A drone's polyethylene spray tank is moulded with a plain round mouth on each side, and each mouth needs a permanent, tight ring that a screw cap can close; that makes 20,000 rings a year. Measured down from the rim, the cap has a 104 mm thread of 3 mm pitch and presses a foam gasket, 91 to 101.8 mm across, on the rim; a strainer basket with a collar of 93.6 mm, 17.5 mm high, over a body of 89.4 mm hangs inside and must not lift the gasket; and the tank's mouth, 104 mm outside with a 99 mm hole, begins 15 mm down. Pesticide wets the ring, and the cap is opened by hand many times a day.

The joint to the tank decides the material: polyethylene welds only to its own kind and hardly takes glue, so the ring is HDPE and is spin-welded in. Injection moulding gives it a truer blank than the tank's own process could. The blank is plain outside and 0.1 to 0.3 mm a side over size; it is then turned to 104 mm and the thread is chased.

Below the thread a 6 mm spigot, 98.8 mm across, centres the ring in the 99 mm hole. The shoulder above it lands on the tank's end face and gives the weld its flat.

Inside, the bore is 94 mm at the bottom and opens slightly toward the rim. A ledge 2 mm high at the lower end carries the strainer's collar, so the rim is left to the gasket. The rim keeps a flat of 3.2 mm after a small chamfer that starts the cap. The wall is 4.7 mm just under that chamfer, enough to cut the thread and stay stiff.

The part in build123d (millimetres):

```python
"""Filler neck."""

from build123d import *

NECK_D = 104
NECK_THREAD, NECK_PITCH, NECK_CHAMFER, NECK_SPIGOT, NECK_WALL = 15, 3, 0.7, 6, 4.7  # threaded rings are spin-welded into the mouths
NECK_LEDGE = 2


def outline(points, r=0):
    points = list(points)
    if sum(a[0] * b[1] - a[1] * b[0] for a, b in zip(points, points[1:] + points[:1])) < 0:
        points.reverse()
    with BuildSketch(mode=Mode.PRIVATE) as s:
        Polygon(*points, align=None)
        if r:
            fillet(s.vertices(), r)
    return s.sketch


def turned(profile, plane=Plane.XY, mode=Mode.ADD, arc=360):
    """Revolves points (radius, height) about the plane's normal."""
    return add(plane * Solid.revolve(Plane.XZ * outline(profile).face(), arc, Axis.Z), mode=mode)


def neck_moulding(d):
    """The strainer stands on a ledge inside, which leaves the rim to the gasket."""
    r, low = d / 2, -NECK_THREAD - NECK_SPIGOT
    with BuildPart() as p:
        turned([(r - NECK_WALL, 0), (r + 0.1, 0), (r + 0.3, -NECK_THREAD), (r - 2.6, -NECK_THREAD), (r - 2.7, low), (r - 7, low), (r - 6.9, low + NECK_LEDGE),
                (r - 5, low + NECK_LEDGE)])
    return p.part


d = NECK_D

r, lead = d / 2, NECK_PITCH / 2
with BuildPart() as p:
    add(neck_moulding(d))
    turned([(r - lead, 0), (r + 1, 0), (r + 1, -NECK_THREAD), (r, -NECK_THREAD), (r, -NECK_CHAMFER)], mode=Mode.SUBTRACT)

result = p.part
```
